Last gear of the drive in a toy robot's foot: it turns the axle that carries both driven wheels. Datum: the end of the mating pinion next to its larger wheel, measured along the axle.

- Pinion: acetal, 10 teeth, module 0.5, 20°, profile shift +0.3, from 0 to 5 mm. The centre distance is 9.2 mm.
- The reduction from pinion to axle is 2.6:1.
- Axle: steel, 2.5 mm, knurled where this gear sits. The gear must not slip on it.
- Room: the pinion's larger wheel ends at 0, the gearbox lid begins at 6.2 mm, and the nearest obstacle, a screw boss, lies 7.3 mm from the axis.
- Torque 0.033 N m in normal running and 0.07 N m at most, both ways, at 130 rpm.
- Greased, indoors, quiet.
- Two per toy, 200,000 a year.

A ratio of 2.6 to a 10-tooth pinion means 26 teeth. At module 0.5 the tip diameter is 14 mm, which clears the screw boss by 0.3 mm.

The teeth are 3.8 mm wide and lie wholly within the pinion's length, 0.7 mm from its larger wheel. At 0.07 N m the tooth force is 0.07/0.0065 = 11 N. With a form factor near 0.35 that gives 11/(3.8 × 0.5 × 0.35) = 17 MPa, which acetal bears well.

A hub of 5.4 mm diameter lengthens the bore to 5.2 mm, so that more of the knurl bites. The bore is 2.46 mm, a light press on the axle, and the hub stops 0.3 mm short of the lid.

Acetal runs quietly with little grease. At 200,000 a year the gear is injection moulded, with a pin gate on its flat side, away from the teeth.

The model, in build123d:

```python
"""Axle gear, about x. Its flat side is at x = 0, which lies 0.7 mm past the brief's datum; the hub points toward the lid."""

import math
from build123d import *

DRAFT = 0.7
PILOT_D = 2.1
AXLE_D = 2.5
MODULE = 0.5
BACKLASH = 0.08
AXLE_TEETH = 26


def polar(radius, degrees, about=(0, 0)):
    return about[0] + radius * math.cos(math.radians(degrees)), about[1] + radius * math.sin(math.radians(degrees))


def spot(axis, u, v, h):
    return Vector(*{"x": (h, u, v), "y": (u, h, v), "z": (u, v, h)}[axis])


def both(half):
    """A whole outline from its right half."""
    return [*half, *((-u, *rest) for u, *rest in reversed(half) if u)]


def outline(axis, corners, h, inset=0):
    """The closed wire through the corners, moved inward by inset."""
    given = [Vector(c[0], c[1]) for c in corners]
    count = len(given)
    hand = math.copysign(1, sum(given[k - 1].cross(given[k]).Z for k in range(count)))
    ways = [(given[(k + 1) % count] - given[k]).normalized() for k in range(count)]
    turns = [math.atan2(ways[k - 1].cross(ways[k]).Z, ways[k - 1].dot(ways[k])) for k in range(count)]
    inward = [Vector(-w.Y, w.X) * hand for w in ways]
    points = [given[k] + (inward[k - 1] + inward[k]) * (inset / (1 + math.cos(turns[k]))) for k in range(count)]
    radii = [max(c[2] - inset * math.copysign(1, t * hand), 0.4) if len(c) > 2 and c[2] else 0 for c, t in zip(corners, turns)]
    runs = [r * math.tan(abs(t) / 2) for r, t in zip(radii, turns)]
    fits = [min(1, ((points[(k + 1) % count] - points[k]).length - 0.3) / max(runs[k] + runs[(k + 1) % count], 1e-9)) for k in range(count)]
    runs = [runs[k] * min(fits[k - 1], fits[k]) for k in range(count)]
    edges, at = [], lambda p: spot(axis, p.X, p.Y, h)
    for k in range(count):
        start, end, after = points[k] - ways[k - 1] * runs[k], points[k] + ways[k] * runs[k], (k + 1) % count
        if runs[k]:
            crest = points[k] + (ways[k] - ways[k - 1]).normalized() * runs[k] * math.tan(abs(turns[k]) / 4)
            edges.append(Edge.make_three_point_arc(at(start), at(crest), at(end)))
        edges.append(Edge.make_line(at(end), at(points[after] - ways[k] * runs[after])))
    return Wire(edges)


def turned(axis, profile, u=0, v=0, inset=0):
    """A revolved profile of (radius, height) corners."""
    if inset:
        whole = Face(outline("y", both(profile), 0, inset))
        face = (whole & Solid.make_box(200, 2, 400, Plane((0, -1, -200)))).faces()[0]
    else:
        face = Face(outline("y", profile, 0))
    seam = spot(axis, *polar(1, 197), 0)
    return Solid.revolve(face, 360, Axis.Z).moved(Plane(spot(axis, u, v, 0), seam, spot(axis, 0, 0, 1)).location)


def peg(axis, u, v, d, h0, h1, draft=DRAFT):
    """A round pin of diameter d at h0."""
    return turned(axis, [(0, h0), (d / 2, h0), (d / 2 - abs(h1 - h0) * math.tan(math.radians(draft)), h1), (0, h1)], u, v)


def pilot(axis, u, v, seat, end, d=PILOT_D, draft=0.55):
    """A cored hole with a lead-in."""
    way, tip = math.copysign(1, end - seat), d / 2 - abs(end - seat) * math.tan(math.radians(draft))
    return turned(axis, [(0, seat - way * 0.1), (d / 2 + 0.4, seat - way * 0.1), (d / 2, seat + way * 0.3), (tip, end), (0, end)], u, v)


def bore(axis, u, v, seat, end, d):
    """A straight seat for a pin."""
    return pilot(axis, u, v, seat, end, d, 0)


CUT = Mode.SUBTRACT


def teeth(count, h0, h1, shift=0, module=MODULE):
    """An involute spur gear, 20 degrees."""
    pitch, pressure = module * count / 2, math.radians(20)
    base, tip, root = pitch * math.cos(pressure), pitch + module * (1 + shift / 2), pitch - module * (1.25 - shift)
    involute = lambda angle: math.tan(angle) - angle
    thick = (module * (math.pi / 2 + 2 * shift * math.tan(pressure)) - BACKLASH / 2) / (2 * pitch)
    half = lambda r: math.degrees(thick + involute(pressure) - involute(math.acos(min(1, base / r))))
    at, edges = lambda r, angle: spot("x", *polar(r, angle), h0), []
    for k in range(count):
        turn, step = k * 360 / count, 360 / count
        radii = (root, (max(base, root) + tip) / 2, tip)
        edges += [Edge.make_three_point_arc(*(at(r, turn - half(r)) for r in radii)), Edge.make_line(at(tip, turn - half(tip)), at(tip, turn + half(tip))),
                  Edge.make_three_point_arc(*(at(r, turn + half(r)) for r in radii[::-1])), Edge.make_line(at(root, turn + half(root)), at(root, turn + step - half(root)))]
    return Solid.extrude(Face(Wire(edges)), (h1 - h0, 0, 0))


with BuildPart() as gear:
    add(teeth(AXLE_TEETH, 0, 3.8))
    add(peg("x", 0, 0, 5.4, 3.8, 5.2))
    add(bore("x", 0, 0, 0, 6, AXLE_D - 0.04), mode=CUT)

result = gear.part
```
